A tool column on a desktop mill hangs from its drive screw, and this plate closes the column's top and carries the motor. Positions are (x, y) from the screw's axis, with y toward the rear.

The column is 113 mm wide and runs from y -31 to 24. It has M5 threads at (±38, -24) and (±48.5, -14). Its front T-slots, at x ±49.5, take square nuts 8 mm across and 2.7 mm thick; customers must be able to add nuts from above. The nut chamber is 8.6 x 4 mm, centred at y -27.

On top sits a NEMA 23 motor with its plug toward +x; cables come up inside the column to the plug at x 32. Below, a bearing housing has M4 threads at (20, 10) and (-20, -10) and needs 0.4 mm of adjustment each way. The coupling between motor and screw is 19 mm across and reaches 4 mm up into the plate.

Thrust along the screw is 310 N, 400 N at stall. At the lowest position the plate lands on a carriage at y 15 to 25. Make 500 a year.

Motor, bearing and column all meet here, so I use one 10 mm plate of 6061, laser-cut, milled from the top face and powder coated.

The motor's pilot sits in a 38.2 mm recess, 2 mm deep, and its four M4 threads use the full thickness. Powder lies at least 0.06 mm thick on each wall and would shrink the recess to 38.08 mm or less, too tight for the 38.1 mm pilot. So the recess, the M4 threads and the housing's screw holes must be masked before coating. The housing's screws have to lie under the motor. Their heads go into 9 mm seats that leave 2.8 mm of plate, and 4.8 mm holes give the 0.4 mm of adjustment. At 200 N a screw the shear under a 7.6 mm head is 200 / (π x 7.6 x 2.8) = 3 MPa.

The rear edge stands at y 29. That supports the whole motor face and covers the carriage where the plate lands.

A window 11 x 24 mm at x 32 brings the cables straight into the plug. Openings of 9.2 x 4.6 mm above the T-slots let nuts drop in. The column screws are countersunk.

The part in CadQuery (millimetres):

```python
"""Top plate."""

import cadquery as cq

CLEAR = {2: 2.4, 3: 3.4, 4: 4.5, 5: 5.5, 6: 6.6}
SUNK = {3: 6.9, 4: 9.2, 5: 11.4}  # countersinks for ISO 10642 heads
LEAD_IN = 0.5
SLOT_M5 = (5.5, 2, 8.6, 4)  # T-slot for DIN 562 M5 nuts: opening, lip, width, height
MOTOR_HOLES = 47.14
PILOT_SEAT_D, PILOT_SEAT_H, MOTOR_BORE = 38.2, 2, 23  # NEMA 23 pilot, and room for the coupling
WINDOW_OFF, WINDOW_L, WINDOW_W, WINDOW_R = 32, 24, 11, 3.5  # cable way under each motor boot; the boot backs into it as the plug is pulled
FLOAT = 0.4  # each way
HOUSING_GRIP = 2.8
HOUSING_SEAT_D = 9
HOUSING_BOLTS = [(20, -10), (-20, 10)]
COLUMN_W = 113
COLUMN_FRONT = -31
COLUMN_R = 3
COLUMN_SLOTS = 99
COLUMN_PORTS = [(-38, -24), (38, -24), (-48.5, -14), (48.5, -14)]
END_T, TOP_REAR, TAB_OUT, TAB_W, TAB_ROOT = 10, 29, 5, 58, 76
NUT_WAY_PLAY, NUT_WAY_R = 0.3, 1.3  # round the top plate's way into each T-slot
NOSE_R = 4


def both(points):
    return [(side * x, y) for side in (-1, 1) for x, y in points]


def column_end(rear):
    """The outline that closes the column; it is notched in line with the T-slots."""
    opening, lip, _, height = SLOT_M5
    notches = (
        cq.Workplane("XY")
        .pushPoints(both([(COLUMN_SLOTS / 2, COLUMN_FRONT)]))
        .slot2D(2 * (lip + height), opening, 90)
        .extrude(END_T)
    )
    return (
        cq.Workplane("XY")
        .center(0, (COLUMN_FRONT + rear) / 2)
        .rect(COLUMN_W, rear - COLUMN_FRONT)
        .extrude(END_T)
        .edges("|Z")
        .fillet(COLUMN_R)
        .cut(notches)
    )


def top_plate_blank():
    tab = [(-TAB_ROOT / 2, COLUMN_FRONT), (-TAB_W / 2, COLUMN_FRONT - TAB_OUT), (TAB_W / 2, COLUMN_FRONT - TAB_OUT), (TAB_ROOT / 2, COLUMN_FRONT)]
    window = (
        cq.Workplane("XY")
        .center(WINDOW_OFF, 0)
        .rect(WINDOW_W, WINDOW_L)
        .extrude(END_T)
        .edges("|Z")
        .fillet(WINDOW_R)
    )
    return (
        column_end(TOP_REAR)
        .union(cq.Workplane("XY").polyline(tab).close().extrude(END_T))
        .edges("|Z")
        .filter(lambda e: abs(e.Center().x) < TAB_ROOT / 2 + 1 and e.Center().y < COLUMN_FRONT + 1)
        .fillet(2 * NOSE_R)
        .cut(window)
    )


Z_HOUSING_BOLTS = [(a, -b) for a, b in HOUSING_BOLTS]


def nut_ways():
    """Through these the square nuts drop into the column's T-slots."""
    _, lip, width, height = SLOT_M5
    return (
        cq.Workplane("XY")
        .pushPoints(both([(COLUMN_SLOTS / 2, COLUMN_FRONT + lip + height / 2 + NUT_WAY_PLAY)]))
        .rect(width + 2 * NUT_WAY_PLAY, height + 2 * NUT_WAY_PLAY)
        .extrude(END_T)
        .edges("|Z")
        .fillet(NUT_WAY_R)
    )


plate = top_plate_blank().cut(nut_ways()).copyWorkplane(cq.Workplane("XY", origin=(0, 0, END_T)))

# The NEMA 23 face on the outside of the plate
plate = (
    plate.pushPoints([(0, 0)])
    .hole(MOTOR_BORE)
    .pushPoints([(0, 0)])
    .circle(PILOT_SEAT_D / 2)
    .cutBlind(-PILOT_SEAT_H)
    .faces(">Z")
    .edges("%CIRCLE")
    .edges(cq.selectors.RadiusNthSelector(-1))
    .chamfer(LEAD_IN)
    .rarray(MOTOR_HOLES, MOTOR_HOLES, 2, 2)
    .hole(4)
)

# The heads of a bearing housing's screws lie under the motor
plate = plate.pushPoints(Z_HOUSING_BOLTS).cboreHole(4 + 2 * FLOAT, HOUSING_SEAT_D, END_T - HOUSING_GRIP)

plate = plate.pushPoints(COLUMN_PORTS).cskHole(CLEAR[5], SUNK[5], 90)

result = plate
```
